A floor-cleaning robot has a sprung drive arm on its left side, fitted from below. This part closes the underside ahead of the wheel and keeps the arm's pivot pin in place.

Datum: x rearward from the robot's centre, y outward to the left, z up from the floor, in mm.

- The ABS chassis has a recess from x -64.3 to -19.7 and y 55.2 to 118.6, roof at z 15. From x -58 rearward and y 58 outward it has no roof, but opens into the arm's well. The underside around it is at z 10.
- Screw pilots of 1.7 open at z 15, at (-60, 70) and (-60, 110).
- The pin, 4 in diameter, lies along y at x -45, z 20, in slots that open downward, the inner one from y 55 to 58. The arm's tube covers it from y 90.8 outward.
- The wheel module weighs 160 g, with its centre of mass near y 95. Allow 30 times that in a boxed drop: 47 N down on the pin.
- The tyre (y 83 to 102) reaches forward to x -27. The gear case beside it, from y 102.8 outward, swings down 24 degrees about the pin, its lower edge 4.5 from the pin's axis.
- A side brush turns about (-83, 86). Leave it a shallow cone, from z 10 at radius 36 to z 12 at radius 24.
- 50,000 a year.

The pin can only fall downward, so the cover has to be a floor and a bearing cap in one. I mould it in ABS like the chassis, as a 2.2 mm plate flush with the underside.

Two ribs rise to the pin. One, 10 mm wide and 1.8 thick, stands 0.3 mm from the arm's tube and cradles the pin's lower half. The other touches it from below near its inner end.

Two 7 mm bosses reach the recess roof at z 15. The screw heads sink into them, so that the brush passes freely, with 1.8 mm of plastic under each head. The arm hangs on the pin outboard of the cradle and levers the pin's inner end up against its slot, so the cradle takes 47 x (95 - 56.5) / (89.6 - 56.5) = 55 N, 15 mm behind the screws. Each boss carries half, 27.5 x 15 = 413 N mm. Its centre is only 4 mm from the plate's front edge, so the half ring of plate behind it does all the bending: 6 x 413 / (3.14 x 3.5 x 2.2²) = about 47 MPa, where ABS yields at about 40. As drawn, the plate doesn't bear the drop. From x -58 rearward, where the recess has no roof, it must be thickened upward to 3 mm: 47 x (2.2 / 3)² = about 25 MPa.

The plate is dished for the brush and keeps its thickness there. It stops 1 mm ahead of the tyre, and is cut away where the gear case swings down.

The part in FreeCAD (millimetres):

```python
"""Left wheel cover. It is drawn with y outward, as a right one, and mirrored at the end:
in the finished solid y runs to the right, and the cover lies at negative y."""

import math
import FreeCAD as App
import Part
from FreeCAD import Vector

WALL = 2.2
DRAFT = 0.6
CLEAR = 2.6
SINK = 4.7
BELLY_Z = 10
FLOOR_Z = BELLY_Z + WALL
BRUSH_X = -83
BRUSH_Y = 86
DISH_R, DISH_FLAT_R, DISH_DEPTH = 36, 24, 2
PIVOT_X, PIVOT_Z = -45, 20
ARM_DROP = 24
CASE_Y = 102.8
PIVOT_D = 4
PIVOT_TUBE = 12
COVER_SEAT_Z = 15
COVER_SCREWS, COVER_SCREW_Z = [(-60, 70), (-60, 110)], 13.2


def poly(corners, z):
    """A polygon; a third number rounds that corner."""
    points = [Vector(c[0], c[1], z) for c in corners]
    arcs, ends = [], []
    for i, corner in enumerate(points):
        radius = corners[i][2] if len(corners[i]) > 2 else 0
        if not radius:
            arcs.append(None)
            ends.append((corner, corner))
            continue
        back = (points[i - 1] - corner).normalize()
        ahead = (points[(i + 1) % len(points)] - corner).normalize()
        half = back.getAngle(ahead) / 2
        reach = radius / math.tan(half)
        start, end = corner + back * reach, corner + ahead * reach
        middle = corner + (back + ahead).normalize() * (radius / math.sin(half) - radius)
        arcs.append(Part.Arc(start, middle, end).toShape())
        ends.append((start, end))
    edges = []
    for i, arc in enumerate(arcs):
        if arc:
            edges.append(arc)
        edges.append(Part.LineSegment(ends[i][1], ends[(i + 1) % len(ends)][0]).toShape())
    return Part.Face(Part.Wire(edges))


def prism(corners, z0, z1):
    return poly(corners, z0).extrude(Vector(0, 0, z1 - z0))


def rib(x0, x1, y0, y1, tip, root):
    """An upright rib that has the given size at its tip and widens to the root by the draft."""
    wires = []
    for z in (root, tip):
        grow = (tip - z) * math.tan(math.radians(DRAFT))
        wires.append(Part.makePolygon([
            Vector(x0 - grow, y0 - grow, z),
            Vector(x1 + grow, y0 - grow, z),
            Vector(x1 + grow, y1 + grow, z),
            Vector(x0 - grow, y1 + grow, z),
            Vector(x0 - grow, y0 - grow, z),
        ]))
    return Part.makeLoft(wires, True, True)


def dish(lift=0):
    """The shallow cone that a side brush turns in."""
    top = Vector(BRUSH_X, BRUSH_Y, BELLY_Z + DISH_DEPTH + lift)
    return Part.makeCone(DISH_FLAT_R, DISH_R + 6, DISH_DEPTH + 1, top, Vector(0, 0, -1))


stop_x = PIVOT_X + 8.7
outline = [
    (-64, 55.5, 9),
    (-20, 55.5, 9),
    (-20, 81.5),
    (-28, 81.5),
    (-28, 100),
    (stop_x, 100),
    (stop_x, 118.3),
    (-55, 118.3, 6),
    (-64, 114, 2),
]

arm_down = Part.makeBox(30, 125 - (CASE_Y - 1), 14.9, Vector(0, CASE_Y - 1, -4.9))
arm_down.Placement = App.Placement(Vector(PIVOT_X, 0, PIVOT_Z), App.Rotation(Vector(0, 1, 0), ARM_DROP))

cover = prism(outline, BELLY_Z, FLOOR_Z)
cover = cover.fuse(dish(WALL).common(prism(outline, FLOOR_Z - 0.5, COVER_SEAT_Z))).removeSplitter()

slope = math.tan(math.radians(1))
boss_h = COVER_SEAT_Z - FLOOR_Z
for x, y in COVER_SCREWS:
    cover = cover.fuse(Part.makeCone(3.5 + boss_h * slope, 3.5, boss_h, Vector(x, y, FLOOR_Z)))
cover = cover.cut(dish())

sink_h = COVER_SCREW_Z - BELLY_Z
for x, y in COVER_SCREWS:
    cover = cover.cut(Part.makeCone(SINK / 2, SINK / 2 - sink_h * slope, sink_h, Vector(x, y, BELLY_Z)))
    cover = cover.cut(Part.makeCylinder(CLEAR / 2, COVER_SEAT_Z - COVER_SCREW_Z, Vector(x, y, COVER_SCREW_Z)))

saddle_y = CASE_Y - PIVOT_TUBE - 0.3  # carries the pivot pin
cover = cover.fuse(rib(PIVOT_X - 5, PIVOT_X + 5, saddle_y - 1.8, saddle_y, PIVOT_Z, FLOOR_Z))
cover = cover.cut(Part.makeCylinder((PIVOT_D + 0.1) / 2, 4, Vector(PIVOT_X, saddle_y - 3, PIVOT_Z), Vector(0, 1, 0)))
cover = cover.fuse(rib(PIVOT_X - 2.5, PIVOT_X + 2.5, 59, 60.6, PIVOT_Z - PIVOT_D / 2, FLOOR_Z))
cover = cover.cut(arm_down)  # it clears the hanging arm
cover = cover.removeSplitter()

result = cover.mirror(Vector(0, 0, 0), Vector(0, 1, 0))
Part.show(result)
```
